- Free upright of a swinging frame. It swings out under a raised table leaf and carries the leaf's load to the floor.
- Datum: the floor.
- Above: a seat under the leaf, at 718 mm when the leaf is level. It is 20 mm long in the direction of swing, between a 4 mm catch and a shoulder. The upright slides up a 13 degree ramp to reach it.
- Frame rails, both 18 mm thick, meet one edge. The upper is 55 mm high, centred at 690.5 mm, with two 8 x 40 dowels 32 mm apart. The lower is 32 mm high, centred at 120 mm, with dowels 14 mm apart. Each dowel enters 20 mm.
- The frame's hinge axis is 461 mm away.
- Load: 260 N straight down.
- It must swing over hard floors and thin rugs, but the leaf may sink only 2 mm here before it has firm support.
- 800 needed yearly.

The seat leaves room for an 18 mm upright with 2 mm of play, the same thickness as the rails, so the frame is flat on both faces. The width is 35 mm: a dowel hole 23.4 mm deep then leaves 11.6 mm of wood behind it.

Pine is ample. Under 260 N the section carries 0.4 MPa. As a pinned strut 716 mm long it would buckle at about 3,300 N (E = 10 GPa, I = 17,000 mm⁴).

Its length is a compromise. The top is at seat height and the foot ends 1.5 mm above the floor, so it swings free on a flat hard floor yet touches down within the 2 mm allowed. On a rug it will brush.

Both ends are therefore rounded to R2 across the thickness. This lets the top climb the ramp without digging in and helps the foot over the pile, which still needs a trial.

The part in FreeCAD (millimetres):

```python
"""Gate leg."""

import FreeCAD as App
import Part
from FreeCAD import Vector

HEIGHT = 740
PANEL_T = 18  # thickness of the leaf
UNDER = HEIGHT - PANEL_T
EASE = 1.5  # on the long edges of all planed stock
RAIL_T = 18
APRON_H = 55
STRETCHER_Z = 120
DOWEL_D = 8
DOWEL_L = 40
DOWEL_BORE, WIDE_PITCH, NARROW_PITCH = DOWEL_L / 2 + 1, 32, 14
GATE_LEG_W = 35
GATE_DROP = 4
GATE_FOOT, GATE_NOSE = 1.5, 2  # the leg swings clear of the floor, and its rounded ends help it over a rug and up the ramp
GATE_TOP = UNDER - GATE_DROP
GATE_RAIL_Z = GATE_TOP - APRON_H / 2  # upper rail
DRILL_POINT = 0.3  # length of a 118 degree point, in diameters
GATE_DOWELS = [z + s * pitch / 2 for z, pitch in ((STRETCHER_Z, NARROW_PITCH), (GATE_RAIL_Z, WIDE_PITCH)) for s in (-1, 1)]
DOWEL_DEEP = DOWEL_BORE + DRILL_POINT * DOWEL_D


def edges_along(shape, axis):
    """The straight edges of a box that run along an axis."""
    return [e for e in shape.Edges if abs(e.tangentAt(e.FirstParameter).dot(axis)) > 0.99]


def drilled(d, deep):
    """A blind hole from the origin up +z, deep to the drill's tip."""
    point = DRILL_POINT * d
    bore = Part.makeCylinder(d / 2, deep - point)
    return bore.fuse(Part.makeCone(d / 2, 0, point, Vector(0, 0, deep - point)))


def dowel_holes(x, y, heights, inward):
    """A row of dowel holes, one over the other, in an upright face."""
    turn = App.Rotation(Vector(0, 0, 1), inward)
    holes = []
    for z in heights:
        hole = drilled(DOWEL_D, DOWEL_DEEP)
        hole.Placement = App.Placement(Vector(x, y, z), turn)
        holes.append(hole)
    return holes


def upright(width, foot, toward):
    """A gate upright from foot to the gate's top, bored in the edge that looks toward +x or -x."""
    body = Part.makeBox(width, RAIL_T, GATE_TOP - foot, Vector(-width / 2, -RAIL_T / 2, foot))
    body = body.makeFillet(EASE, edges_along(body, Vector(0, 0, 1)))
    for hole in dowel_holes(toward * width / 2, 0, GATE_DOWELS, Vector(-toward, 0, 0)):
        body = body.cut(hole)
    return body


nose = Part.makeBox(2 * GATE_LEG_W, RAIL_T, GATE_TOP - GATE_FOOT, Vector(-GATE_LEG_W, -RAIL_T / 2, GATE_FOOT))
nose = nose.makeFillet(GATE_NOSE, edges_along(nose, Vector(1, 0, 0)))
post = upright(GATE_LEG_W, GATE_FOOT, 1).common(nose)

result = post
Part.show(result)
```
